- Sides and top of a cover over the screwed foot of a truck's mast. Flat plates close its front and back.
- Datum: the mast's axis, on the chassis top; rearward counts as plus.
- Mast: box section 90 wide, 50 deep. The cover is slipped on from its upper end.
- Foot flange: 241 wide, from −32 to +50, 12 high, with M10 screw heads on it.
- Two upright fins stand beside it, 254 apart.
- The chassis ends at +53.
- Push buttons sit on the mast from 218 up.
- A 5 mm lead enters from the right, 36 up and at +8, through a grommet for a 12 mm hole.
- Hands and sleeves brush past. 200 a year.

People touch this cover, so I want no sharp shoulders. One strip of 3 mm S235 is laser-cut and its two shoulders are rolled to 47 mm inside radius. It makes an arch 250 wide, 153 high and 90 deep.

The width leaves 2 mm to each fin outside and 1.5 mm to the flange inside, which a welded and coated cover needs in order to slip down. The rear edge ends level with the chassis. The height stays well below the buttons and gives the lead room to bend down behind the wall.

The opening in the top is 93 x 53 with round corners, 1.5 mm more than the mast on every side. It is closed all round, so the cover goes on before anything is fitted to the mast. A 12 mm hole in the right side takes the grommet. The piece is tumbled before the end plates are welded in.

The model, in build123d:

```python
"""Foot wrap. Its origin lies on the chassis top, 8 mm behind the mast's axis; Y runs rearward, Z up."""

from build123d import *

WALL_TOP = 772
MAST_W = 90
MAST_D = 50
MAST_T = 4
MAST_Y = -158
FOOT_W, FOOT_D, FOOT_Y, FOOT_TOP, FOOT_R, FOOT_T = 250, 90, -150, 925, 47, 3
FOOT_PLAY = 1.5
GROMMET_Z, GROMMET_D = 808, 12
UP = (0, 0, 1)
RIGHT = (1, 0, 0)


def at(x, y, z, axis=UP, x_dir=None):
    """A place whose own Z lies along axis. On a lying axis its own X points up."""
    return Plane((x, y, z), x_dir=x_dir or (RIGHT if abs(axis[2]) > 0.9 else UP), z_dir=axis).location


def outline(*corners):
    """A polygon of (x, y) or (x, y, radius)."""
    with BuildSketch() as sketch:
        Polygon(*(c[:2] for c in corners), align=None)
        for x, y, radius in (c for c in corners if len(c) == 3):
            fillet(sketch.vertices().sort_by_distance((x, y, 0))[0], radius)
    return sketch.sketch


def mirrored(half):
    """The right half of a line, and then its left half."""
    return [*half, *((-c[0], *c[1:]) for c in reversed(half))]


def beside(line, distance):
    """The line moved to its left. Bends of line give their inside radius; those of the result, the same radius and then their turn, above 0 to the left."""
    ways = [(Vector(*b[:2]) - Vector(*a[:2])).normalized() for a, b in zip(line, line[1:])]
    moved = []
    for corner, a, b in zip(line, [ways[0], *ways], [*ways, ways[-1]]):
        point = Vector(*corner[:2]) + Vector(-a.Y - b.Y, a.X + b.X) * (distance / (1 + a.dot(b)))
        moved.append((point.X, point.Y, *corner[2:], a.cross(b).Z))
    return moved


def folded(line, thickness):
    """The section of a folded sheet that lies to the left of line: (x, y), or (x, y, inside radius) at a bend."""
    near = [(*c[:2], c[2] + thickness * (c[3] > 0)) if len(c) == 4 else c[:2] for c in beside(line, 0)]
    far = [(*c[:2], c[2] + thickness * (c[3] < 0)) if len(c) == 4 else c[:2] for c in beside(line, thickness)]
    return outline(*near, *reversed(far))


def bore(d, depth, *places):
    """A flat-bottomed hole below each place."""
    with Locations(*places):
        Cylinder(d / 2, depth, align=(Align.CENTER, Align.CENTER, Align.MAX), mode=Mode.SUBTRACT)


def block(width, depth, height, radius, *places, mode=Mode.ADD):
    """A block with round upright edges that stands on each place."""
    with BuildPart() as part:
        with BuildSketch():
            RectangleRounded(width, depth, radius) if radius else Rectangle(width, depth)
        extrude(amount=height)
    with Locations(*places):
        add(part.part, mode=mode)


def arch(width, bottom, top, radius):
    return mirrored([(width / 2, bottom), (width / 2, top, radius)])


height = FOOT_TOP - WALL_TOP
with BuildPart() as part:
    with BuildSketch(Plane.XZ):
        add(folded(arch(FOOT_W, 0, height, FOOT_R), FOOT_T))
    extrude(amount=FOOT_D / 2, both=True)
    block(MAST_W + 2 * FOOT_PLAY, MAST_D + 2 * FOOT_PLAY, FOOT_T, 2 * MAST_T, (0, MAST_Y - FOOT_Y, height - FOOT_T), mode=Mode.SUBTRACT)
    bore(GROMMET_D, FOOT_T, at(FOOT_W / 2, 0, GROMMET_Z - WALL_TOP, RIGHT))

result = part.part
```
